Nine circuit cards stand in an open rack on our robot. Its frame needs four cross rails: front and back, at the bottom and again at the top. Make them one part if you can.

Take the middle of a lower rail as datum, x across the rack. Side plates stand against the ends at x = ±121, with one M4 screw each on the rail's centre line. The deck below has M4 screws at x = ±40. A plastic card guide lies on top, 15 mm above the deck, with M3 screws at x = ±88. The backplane bears on the back face of the rear rails, with M3 screws at x = -104, 0 and 104 at mid-height. The upper rails are the same, turned upside down, without the deck.

Loads are the cards' weight and a hand's push when a card goes home. The volume is 12 a year.

The guide has to lie 15 mm above the deck, so 15 mm square bar gives the height without any machining of its faces. 6061-T6 is light and takes threads well. Each rail is sawn to 242 mm and drilled in a jig.

All four rails carry the full set of holes, and each place uses those it needs. The end threads are M4, 12 mm deep, for the side plates. The two M4 foot threads at ±40 go right through. Two M3 threads on top hold the guide, and three in the back face hold the backplane; these are 8 mm deep.

The pattern is symmetric about the middle. An upper rail is therefore a lower one turned over end for end, with its backplane threads still at the back.

The part in FreeCAD (millimetres):

```python
"""Rack rail."""

import FreeCAD as App
import Part
from FreeCAD import Vector

RACK_HALF = 121
RAIL = 15
DOWN = (0, 0, -1)
SOUTH = (0, -1, 0)
PITCH = {2.5: 0.45, 3: 0.5, 4: 0.7, 5: 0.8, 6: 1, 8: 1.25}
BOTH = (1, -1)


def tapped(m, depth, places, along=DOWN, blind=True):
    return m, depth, places, along, blind


def core_of(m, depth, blind):
    """Diameter and depth of the drill under a tapped hole."""
    pitch = PITCH[m]
    return round((m - pitch) * 10 + 0.1) / 10, depth + 3 * pitch * blind


def drill(part, table):
    """Cuts a table of holes into the part."""
    for m, thread_depth, places, along, blind in table:
        d, depth = core_of(m, thread_depth, blind)
        axis = Vector(*along)
        for place in places:
            at = Vector(*place)
            part = part.cut(Part.makeCylinder(m / 2, thread_depth, at, axis))
            if blind:
                part = part.cut(Part.makeCylinder(d / 2, depth, at, axis))
                part = part.cut(Part.makeCone(d / 2, 0, 0.3 * d, at + axis * depth, axis))
    return part.removeSplitter()


def pair(x, y):
    return [(x, y), (-x, y)]


def level(points, z):
    return [(x, y, z) for x, y in points]


RAIL_FOOT_X = 40
GUIDE_SCREW_X, BACKPLANE_SCREW_X = 88, (-104, 0, 104)
RACK_RAIL_HOLES = [
    *[tapped(4, 12, [(s * RACK_HALF, 0, 0)], (-s, 0, 0)) for s in BOTH],
    tapped(4, RAIL, level(pair(RAIL_FOOT_X, 0), RAIL / 2), blind=False),
    tapped(3, 8, level(pair(GUIDE_SCREW_X, 0), RAIL / 2)),
    tapped(3, 8, [(x, RAIL / 2, 0) for x in BACKPLANE_SCREW_X], SOUTH)]

rail = Part.makeBox(2 * RACK_HALF, RAIL, RAIL, Vector(-RACK_HALF, -RAIL / 2, -RAIL / 2))
rail = drill(rail, RACK_RAIL_HOLES)

result = rail
Part.show(result)
```
